A concrete hopper has a safety grid over its mouth, cut from 8 mm plate. Its long bars are only 20 mm wide and cross an opening 1424 mm wide, so they need support from below. The grid's rim rests on the deck round the opening.

Design the piece that goes under each of the five long bars, which lie 260 mm apart. A person may step on the middle of one bar: take 1.5 kN. Concrete falls through the grid from a bucket just above, so the piece shouldn't narrow the openings. The hopper's end walls are vertical at this height, and the grid must lift out with its supports attached. There is about a metre of free depth below. We build 12 hoppers a year.

The bar alone has a section modulus of 20 × 8² / 6 = 213 mm³. Under 1.5 kN in the middle of 1424 mm it would see 534 Nm, or 2500 MPa, so it needs depth.

A rib on edge gives that without blocking concrete. At 8 mm thick it hides under the 20 mm bar and leaves 6 mm each side for the weld. At 50 mm deep its own modulus is 3333 mm³, so it carries the load at 160 MPa even without the bar's help. S355 takes that easily.

The rib is 1404 long, which leaves 10 mm to each end wall, so the grid lifts out freely. It is a plain laser-cut strip.

The part in CadQuery (millimetres):

```python
"""Grid rib."""

import cadquery as cq

LAND = 10  # free gap to each end wall
GRID_T = 8
HOPPER_X = 712


rib = (
    cq.Workplane("XY")
    .box(2 * (HOPPER_X - LAND), 50, GRID_T)
    .translate((0, -25, 0))
)

result = rib
```
